Operators of a measuring machine change probes during a job and need a place on the table for the spares.

- The part lies across two upright posts, 16 mm in diameter and 335 mm apart. Each has an M6 thread 15 mm deep in its top face.
- The post tops are 188 mm above the table.
- It stores at least eight probes or extensions. Each is 13 mm in diameter, up to 100 mm long, weighs under 50 g and ends in an M8 thread 5 mm long.
- Fingers must get round each one to unscrew it.
- Nothing should stand up from the top where a sleeve could catch.
- Indoor use, handled daily; 150 a year.

Eight probes weigh less than half a kilogram, so finger room sets the size. I space eight M8 holes 80 mm apart, which leaves 67 mm between 13 mm probes. The row is 560 mm long and the bar 700 mm, so it overhangs the posts by 165 mm at one end and 200 mm at the other. The post screws fall between probe holes. One probe hangs only 10.5 mm from a post, so fingers reach it from its other sides.

The section is 30 × 15 mm flat bar in 6061-T6, a stock size that only needs sawing to length. Fifteen millimetres is more than the 5 mm probe threads need, and it leaves room to sink the M6 heads: the counterbores are 11 mm across and 7 mm deep for heads 6 mm high. The 8 mm left under each head lets a 20 mm screw reach 12 mm into the post.

The holes are drilled and tapped in a jig, the outer edges chamfered 0.5 mm all round, and the bar black anodised. Left as sawn, the bar would have sharp edges and corners just where fingers reach for the probes every day.

The model, in CadQuery:

```python
"""Rack bar."""

import cadquery as cq

CLEAR = {3: 3.4, 4: 4.5, 5: 5.5, 6: 6.6, 8: 9}
COUNTERBORE = {5: (10, 5.5), 6: (11, 7), 8: (15, 9)}  # diameter, depth
INSERT_PITCH = 335
RACK_W, RACK_T, RACK_L, RACK_NOSE = 30, 15, 700, 165

RACK_POSTS = [(0, 0), (0, INSERT_PITCH)]

bar = (
    cq.Workplane("XY", origin=(0, -RACK_NOSE, 0))
    .box(RACK_W, RACK_L, RACK_T, centered=(True, False, False))
    .edges()
    .chamfer(0.5)  # for hands
    .faces(">Z")
    .workplane(origin=(0, 0, RACK_T))
    .pushPoints(RACK_POSTS)
    .cboreHole(CLEAR[6], *COUNTERBORE[6])
    .pushPoints([(0, y) for y in range(60 - RACK_NOSE, RACK_L - RACK_NOSE - 30, 80)])
    .hole(8)  # spare probes park here
)

result = bar
```
